Where a toothed belt runs onto its idler, a hand could be drawn in, and this part must prevent that. Take the idler's axis and mid-width as datum. Its flanges are 36 mm in diameter, and a screw head stands 21.6 mm out on the free side. On the other side, 31 mm from mid-width, is the middle of a 10 mm thick bracket whose flat top lies 22 mm above the axis, with M4 threads 14 mm either side of the axis. A deck lies 42 mm below the axis. The bracket's foot stands on it, 11 mm high, and reaches 25 mm from mid-width on the free side; the moving table's ball blocks pass 30 mm from mid-width on that side. The belt's moving clamp rides on the upper run and comes within 43 mm of the axis, measured along the belt. The guard should come off without loosening the belt. 100 are needed each year.

The bracket already closes one side, so this part adds a top and one skirt: an L folded from 1.5 mm DC01. It screws to the bracket's top with two M4 screws from above, and the belt's tension isn't touched.

The top's underside lies 22 mm above the axis, 4 mm clear of the flanges. The skirt hangs on the free side, about 4 mm outside the screw head, and ends 3 mm above the deck. It stands 0.75 mm outside the bracket's foot, which shifts with it, and 2.75 mm short of the passing ball blocks. No finger fits below it, and it still doesn't rub when the bracket shifts.

Along the belt the guard is 74 mm long, 37 mm each way. That covers the 18 mm flange radius with 19 mm to spare and keeps 6 mm from the moving clamp at its closest. Both ends stay open, over 50 mm wide and high, and the belt runs onto the idler only 37 mm inside. A hand can still reach it there, so the guard alone doesn't meet the brief. An end wall wouldn't cure this. The table's rail leaves no room to bring one in from the side, and one let down from above stops at the upper run, so the space between the runs stays open, and from there a hand reaches the point where belt and idler meet.

So a fence must keep hands out of reach of both ends, and it is asked of the site's designer: 2 m high, closed all round, at least 850 mm from the guard's ends, and with no gap wider than 120 mm, the one along the floor included. Through such a gap an arm reaches 850 mm (ISO 13857). Its gate must stop the belt when it opens, and hold it stopped until the gate is shut and reset from outside. At 1.6 m/s a hand needs 850 / 1600 = 0.53 s from the gate to the guard, so the belt must stand still within 0.5 s. Until fence and gate are in place, the belt must not run. The model below is the guard alone.

The model, in CadQuery:

```python
"""Idler guard. The origin lies on the bracket's top, 22 above the idler's axis and 31 from mid-width; Y runs along the belt, Z up, and the free side is toward -X."""

import cadquery as cq

CLEARANCE = {4: 4.5}
DECK_TOP = 792
COVER_THICK = 1.5
BELT_Z = 834
Y_TOP = 22
NIP_X = -164.5
HOOD_X = 110
PLATE = 10

place = cq.Vector(-HOOD_X + 8 - PLATE / 2, -490, BELT_Z + Y_TOP)
skirt, mid = NIP_X - place.x, COVER_THICK / 2
bottom = DECK_TOP + 3 - place.z

guard = (
    cq.Workplane("XZ")
    .polyline([
        (PLATE / 2, 0),
        (PLATE / 2, COVER_THICK),
        (skirt - mid, COVER_THICK),
        (skirt - mid, bottom),
        (skirt + mid, bottom),
        (skirt + mid, 0),
    ])
    .close()
    .extrude(37, both=True)
)
guard = guard.edges("<X and >Z").fillet(2 * COVER_THICK)
guard = guard.edges(cq.selectors.NearestToPointSelector((skirt + mid, 0, 0))).fillet(COVER_THICK)
guard = (
    guard.faces(">Z")
    .workplane(origin=(0, 0, COVER_THICK))
    .pushPoints([(0, -14), (0, 14)])
    .hole(CLEARANCE[4], COVER_THICK)
)

result = guard
```
